The outer bushings of a 12 kV breaker lean outward, to bring their terminals from 135 mm apart at the tank to about 260 mm. Design the conductor that runs through such a bushing; the insulation is moulded round it.

Datum: the tank wall's outer face and the bushing's axis there.

- Inner end: 81 mm inside the wall, plugged into a sprung contact band for a 20 mm rod.
- Straight through the wall, flange and clamp, up to 32 mm outside.
- Outer end: leaning 35°. A 6 mm copper bar is clamped square to it, the middle of its inner face 126 mm sideways and 234 mm out.
- That bar sits between two M20 x 1.5 nuts, each 10 mm high. The insulation ends 12 mm before it.
- 630 A continuous, 20 kA for 4 s.
- Inner end in SF6, outer end in the weather.
- 6,000 a year.

One unbroken rod is the simplest path: no joint inside the insulation that could warm up or leak. It is 20 mm round copper ETP, bent cold and tinned against the weather.

The contact band fixes the diameter at one end. At the other, 20 mm is also the outside of the M20 thread, so the rod needs no step there. The thread's core is the smallest section, about 260 mm²: 630 / 260 = 2.4 A/mm². In the full rod, 20 kA is 64 A/mm², and 4 s heat it by 64² x 4 x 1.9·10⁻⁵ / 0.00345 = 90 K.

The single bend of 35° starts where the clamp ends and has a middle radius of 68 mm. The outer side stretches by 10 / 68 = 15%, which soft copper stands.

Beyond the insulation 33 mm stay bare. Nuts and bar, with a 2 mm gap behind them, take up 28 mm of it, so 5 mm stand proud. Both ends have a 1 mm chamfer, one to enter the band, the other to start the nut.

The model, in OpenSCAD:

```openscad
// Bent stud conductor.

$fn = 96;

ROD_D = 20;
ROD_INSIDE = 81;
FLANGE_T = 24;
CLAMP_T = 8;
NECK_START = FLANGE_T + CLAMP_T;
// the outer bushings: angle, radius, straight before the sheds
SPLAY = 35;
SPLAY_R = 68;
SPLAY_NECK = 40;
ROD_LEAD = 1;
SLEEVE_LENGTH = 147;
ROD_STUD = 33;

function polar(radius, angle, at = [0, 0]) =
    at + radius * [cos(angle), sin(angle)];

// centre of the section, in x and z
function splay_point(angle, beyond = 0) =
    polar(beyond, 90 - angle, polar(SPLAY_R, 180 - angle, [SPLAY_R, NECK_START]));

// circle of points square to the path
function splay_ring(angle, beyond, r) =
    let (c = splay_point(angle, beyond))
    [for (j = [0 : $fn - 1])
        let (p = polar(r, j * 360 / $fn))
        [c[0] + p[0] * cos(angle), p[1], c[1] - p[0] * sin(angle)]];

// round bar along the splayed path, chamfered at both ends
module splayed_round(d, start, beyond, lead) {
    low = start - NECK_START;
    rings = concat(
        [splay_ring(0, low, d / 2 - lead),
         splay_ring(0, low + lead, d / 2)],
        [for (a = [0 : SPLAY]) splay_ring(a, 0, d / 2)],
        [splay_ring(SPLAY, beyond - lead, d / 2),
         splay_ring(SPLAY, beyond, d / 2 - lead)]
    );
    last = len(rings) - 1;

    polyhedron(
        points = [for (ring = rings) each ring],
        faces = concat(
            [[for (j = [0 : $fn - 1]) j]],
            [for (i = [0 : last - 1], j = [0 : $fn - 1])
                let (k = (j + 1) % $fn)
                [i * $fn + j, (i + 1) * $fn + j, (i + 1) * $fn + k, i * $fn + k]],
            [[for (j = [$fn - 1 : -1 : 0]) last * $fn + j]]
        ),
        convexity = 4
    );
}

splayed_round(ROD_D, -ROD_INSIDE, SPLAY_NECK + SLEEVE_LENGTH + ROD_STUD, ROD_LEAD);
```
